Datum: floor under the rotor centre; y forward, z up.
- Job: carry the front of a drone's removable top cover, and hold the arming switch when the cover is off.
- Fuselage skin: 1.2 thick, 238 wide, top at z 368; the part is fixed to its inside.
- Cover edge: z 344 from y -130 to 50, falling to 305 at y 160; front end at y 205. Two M3 screws at x ±57, y 193.
- Switch: M10, flange 28 x 13, on the centre line at y -44, level with the skin. Its two 2.5 mm leads need an anchor.
- Batteries, 75 wide, lift out singly on the centre line between y -9 and 187.
- A 3 mm frame at y -56 ends at z 337; side plates stand at x ±68.
- Load: 50 N from a hand on the switch.
- 100 a year, 0 to 40 °C.

The part follows a doubly curved skin and carries bosses, a bridge and cheeks for the frame. Printed PA12 gives all of that in one piece without a mould.

The ledge is 1.8 thick. It laps 7 mm behind the fuselage skin for glue and reaches 7.4 mm under the cover. Bosses take M3 inserts at the two screws. At the front the ledge widens to a hoop, cut back over a width of 94 so that a 75 mm battery passes.

A 36 mm wide bridge crosses the opening under the switch, with a raised island that brings the flange to skin level. A 2 mm web stiffens it, and an eye in the web anchors the leads. The span between the edges of the fuselage skin is 153 mm. Counting only the 16 mm of web above the eye, 50 N in the middle gives 1,913/85.3 = 22 MPa. The web ends 56 mm from the centre line, and there the 36 x 1.8 strip alone carries 25 N x 20.5 mm: 513/19.4 = 26 MPa. This is the highest stress, and printed PA12 breaks at about 48 MPa, so the bridge holds.

Pairs of 2 mm cheeks straddle the frame outside the side plates and locate the rim along the fuselage.

CAD program (FreeCAD, mm):

```python
"""Front cover rim."""

import math

import FreeCAD as App
import Part
from FreeCAD import Vector

BOND = 0.15  # glue line
SLIP = 0.3  # play of a slot or socket that is printed, formed or cut by laser
PLY = 3
INSERT_D, INSERT_LENGTH = 4, 6
FUSELAGE = (
    (-1215, 37, 263, 337, 2), (-1160, 37, 263, 337, 2), (-1050, 44, 252, 340, 2.2), (-880, 55, 229, 343, 2.4),
    (-700, 74, 196, 347, 2.4), (-550, 93, 160, 353, 2.4), (-400, 109, 124, 359, 2.4), (-250, 117, 102, 363, 2.4),
    (-100, 119, 94, 367, 2.4), (50, 119, 92, 369, 2.4), (200, 117, 94, 363, 2.4), (350, 109, 100, 343, 2.4),
    (470, 96, 111, 312, 2.4), (560, 77, 127, 277, 2.3), (610, 57, 145, 250, 2.2), (638, 35, 164, 227, 2.1),
    (649, 18, 179, 212, 2), (652, 9, 187, 205, 2))
HULL_WALL = 1.2
LINING = HULL_WALL + BOND  # depth of all that is bonded inside the fuselage
COVER_FRONT = 205
COVER_REAR = -590
COVER_CORNER = 10
COVER_EDGE = ((-620, 305), (-350, 305), (-130, 344), (50, 344), (160, 305), (230, 305))  # y, z: it steps over the wing
COVER_SCREW = (57, 193)
RIM_WALL, RIM_LAP, RIM_LEDGE, RIM_HOOP = 1.8, 7, 8, 23
RIM_SPAN = (-130, COVER_FRONT + RIM_LAP)
SWITCH_Y = -44
SWITCH_D = 10
SWITCH_FLANGE = (28, 13)
BRIDGE_W, BRIDGE_T, BRIDGE_WEB, LEAD_EYE = 36, 4, (112, 2, 341), (346, 6.5)  # the switch stands on a bridge of the front rim, in a slot of the cover; web: width, thickness, foot
MAIN_FRAME = -56
SIDE_X = 68
PACK_WAY = 94


def block(xs, ys, zs):
    return Part.makeBox(xs[1] - xs[0], ys[1] - ys[0], zs[1] - zs[0], Vector(xs[0], ys[0], zs[0]))


def post(d, z0, z1, at):
    """A cylinder along the z of a place."""
    return Part.makeCylinder(d / 2, z1 - z0, Vector(0, 0, z0)).transformed(at.toMatrix())


def rod(d, a, b):
    way = b - a
    return Part.makeCylinder(d / 2, way.Length, a, way)


def about(middle, width):
    return middle - width / 2, middle + width / 2


def grown(span, more):
    return span[0] - more, span[1] + more


def curve(points):
    spline = Part.BSplineCurve()
    spline.interpolate(Points=points, Parameters=[float(k) for k in range(len(points))])
    return spline.toShape()


def band(outer, inner):
    """The outline between two rows of points that run side by side."""
    return Part.Wire([curve(outer), Part.makeLine(outer[-1], inner[-1]), curve(inner), Part.makeLine(inner[0], outer[0])])


def lofted(wires):
    return Part.makeLoft(wires, True, False, False, 8)


def stations(a, b, step):
    count = max(round((b - a) / step), 1)
    return [a + (b - a) * k / count for k in range(count + 1)]


def corners(x, y):
    return [(i * x, j * y) for i in (1, -1) for j in (1, -1)]


def blend(rows, at):
    """The sizes between two rows, on smooth curves that never overshoot them."""
    rates = [[(v - u) / (b[0] - a[0]) for u, v in zip(a[1:], b[1:])] for a, b in zip(rows, rows[1:])]
    slopes = [rates[0], *([2 * p * q / (p + q) if p * q > 0 else 0 for p, q in zip(a, b)] for a, b in zip(rates, rates[1:])), rates[-1]]
    k = max([0] + [i for i, row in enumerate(rows[:-1]) if row[0] <= at])
    h = rows[k + 1][0] - rows[k][0]
    t = (at - rows[k][0]) / h
    return [(1 + 2 * t) * (1 - t) ** 2 * a + t * (1 - t) ** 2 * h * p + t * t * (3 - 2 * t) * b + t * t * (t - 1) * h * q
            for a, b, p, q in zip(rows[k][1:], rows[k + 1][1:], slopes[k], slopes[k + 1])]


class Hull:
    """A body along y through superelliptic sections. Depth is measured inward from its skin."""

    def __init__(self, rows, step):
        self.rows = rows
        self.step = step

    def size(self, y):
        return blend(self.rows, y)

    def level(self, p):
        half, low, high, full = self.size(p.y)
        return (abs(p.x / half) ** full + abs((2 * p.z - low - high) / (high - low)) ** full) ** (1 / full)

    def normal(self, p):
        steps = (Vector(0.05, 0, 0), Vector(0, 0.05, 0), Vector(0, 0, 0.05))
        return Vector(*[self.level(p + e) - self.level(p - e) for e in steps]).normalize()

    def point(self, y, angle, depth=0):
        """Angle runs from -90 at the keel to 90 at the spine."""
        half, low, high, full = self.size(y)
        c, s = math.cos(math.radians(angle)), math.sin(math.radians(angle))
        r = (abs(c) ** full + abs(s) ** full) ** (-1 / full)
        skin = Vector(half * r * c, y, (low + high) / 2 + (high - low) / 2 * r * s)
        out = self.normal(skin)
        return skin - Vector(out.x, 0, out.z) * (depth / (1 - out.y ** 2))

    def angle_where(self, y, beyond, depth=0, low=-90, high=90):
        for _ in range(20):
            middle = (low + high) / 2
            low, high = (low, middle) if beyond(self.point(y, middle, depth)) else (middle, high)
        return low

    def at_height(self, y, z, depth=0):
        return self.point(y, self.angle_where(y, lambda p: p.z > z, depth), depth)

    def spot(self, y, angle):
        """A place on the skin, with z looking out."""
        p = self.point(y, angle)
        out = self.normal(p)
        across = Vector(0, 1, 0).cross(out)
        return App.Placement(p, App.Rotation(across, out.cross(across), out, "ZXY"))

    def arc(self, y, start, end, depth=0):
        return [self.point(y, start + (end - start) * k / 20, depth) for k in range(21)]

    def flank(self, y, depth=0):
        points = self.arc(y, -90, 90, depth)
        return curve([Vector(0, y, points[0].z), *points[1:-1], Vector(0, y, points[-1].z)])

    def section(self, y, depth=0):
        right = self.flank(y, depth)
        return Part.Wire([right, right.mirror(Vector(0, 0, 0), Vector(1, 0, 0))])

    def solid(self, y0, y1, depth=0):
        return lofted([self.section(y, depth) for y in stations(y0, y1, min(self.step, (y1 - y0) / 2))])

    def off_seam(self, y, x, depth=0):
        """The angle above the widest line at which the section has narrowed to x."""
        return self.angle_where(y, lambda p: p.x < x, depth, low=0)


BODY = Hull(FUSELAGE, 22)
SWITCH_SPOT = BODY.spot(SWITCH_Y, 90)


def cover_line(inset, end_inset):
    """The cover's lower edge in side view, rear to front, with its two round corners: (y, z)."""
    rear, front, foot = COVER_REAR + end_inset + COVER_CORNER, COVER_FRONT - end_inset - COVER_CORNER, COVER_EDGE[0][1] + inset + COVER_CORNER
    rear_corner, front_corner = ([(y + COVER_CORNER * math.cos(math.radians(a)), foot + COVER_CORNER * math.sin(math.radians(a))) for a in angles]
                                 for y, angles in ((rear, (180, 225, 270)), (front, (270, 315, 360))))
    return rear_corner, [(y, blend(COVER_EDGE, y)[0] + inset) for y in stations(rear, front, 16)], front_corner


def opening(inset, end_inset):
    """The top opening in side view, on the plane x = 0."""
    rear, edge, front = ([Vector(0, y, z) for y, z in part] for part in cover_line(inset, end_inset))
    top = Part.makePolygon([front[-1], Vector(0, front[-1].y, 385), Vector(0, rear[0].y, 385), rear[0]])
    return Part.Face(Part.Wire([Part.Arc(*rear).toShape(), curve(edge), Part.Arc(*front).toShape(), *top.Edges]))


def through_hull(face):
    return face.translated(Vector(-130, 0, 0)).extrude(Vector(260, 0, 0))


def switch_outline():
    length, width = SWITCH_FLANGE
    r = width / 2
    x = length / 2 - r
    return Part.Face(Part.Wire([
        Part.LineSegment(Vector(-x, -r, 0), Vector(x, -r, 0)).toShape(),
        Part.Arc(Vector(x, -r, 0), Vector(x + r, 0, 0), Vector(x, r, 0)).toShape(),
        Part.LineSegment(Vector(x, r, 0), Vector(-x, r, 0)).toShape(),
        Part.Arc(Vector(-x, r, 0), Vector(-x - r, 0, 0), Vector(-x, -r, 0)).toShape()]))


def rim_cheeks():
    """They straddle the main frame's two horns, outside the side plates."""
    foot, inner = rim_foot(MAIN_FRAME), SIDE_X + PLY / 2 + SLIP
    outer = BODY.at_height(MAIN_FRAME, foot + 1.5, LINING + 0.4).x
    shoulder = BODY.point(MAIN_FRAME, BODY.off_seam(MAIN_FRAME, inner, LINING + RIM_WALL / 2), LINING + RIM_WALL / 2).z
    outline = [(inner, foot - 8), (outer, foot - 8), (outer, foot + 1.5), (inner, shoulder), (inner, foot - 8)]
    return [Part.Face(Part.makePolygon([Vector(side * x, MAIN_FRAME + fore * (PLY / 2 + 0.1), z) for x, z in outline])).extrude(Vector(0, fore * 2, 0))
            for side, fore in corners(1, 1)]


def rim_foot(y):
    """The height at which a frame carries the cover's rim."""
    return min(blend(COVER_EDGE, face)[0] for face in about(y, PLY)) - RIM_LAP - 0.05


y0, y1 = RIM_SPAN
screw_x, screw_y = COVER_SCREW
screw_angle = BODY.off_seam(screw_y, screw_x)
spots = [BODY.spot(screw_y, angle) for angle in (screw_angle, 180 - screw_angle)]
bridge = about(SWITCH_Y, BRIDGE_W)

rim = lofted([band(*(BODY.arc(y, 8, 172, depth) for depth in (LINING, LINING + RIM_WALL))) for y in stations(y0, y1, BODY.step)])
rim = rim.common(through_hull(opening(-RIM_LAP, -2 * COVER_CORNER)))
rim = rim.cut(through_hull(opening(RIM_LEDGE, RIM_HOOP)).cut(block((-140, 140), bridge, (300, 400))))

(width, thick, foot), (eye_z, eye_d) = BRIDGE_WEB, LEAD_EYE
web = about(bridge[0] + thick, thick)
rim = rim.fuse(BODY.solid(*grown(web, 4), LINING + RIM_WALL / 2).common(block(about(0, width), web, (foot, 400))))
rim = rim.fuse(post(2 * SWITCH_D, -BRIDGE_T, -LINING - 1, SWITCH_SPOT))
rim = rim.fuse(switch_outline().extrude(Vector(0, 0, -LINING - 1.4)).transformed(SWITCH_SPOT.toMatrix()))
rim = rim.cut(post(SWITCH_D + 0.2, -BRIDGE_T - 1, 1, SWITCH_SPOT))
rim = rim.cut(rod(eye_d, *(Vector(0, y, eye_z) for y in grown(web, 1))))
rim = rim.cut(block(about(0, PACK_WAY), (0, COVER_FRONT - RIM_LEDGE), (300, 400)))
rim = rim.multiFuse(rim_cheeks())

rim = rim.multiFuse([post(9, -LINING - INSERT_LENGTH - 2, -LINING - 0.8, spot) for spot in spots]).removeSplitter()
for spot in spots:
    rim = rim.cut(post(INSERT_D, -12, 0, spot))

result = rim
Part.show(result)
```
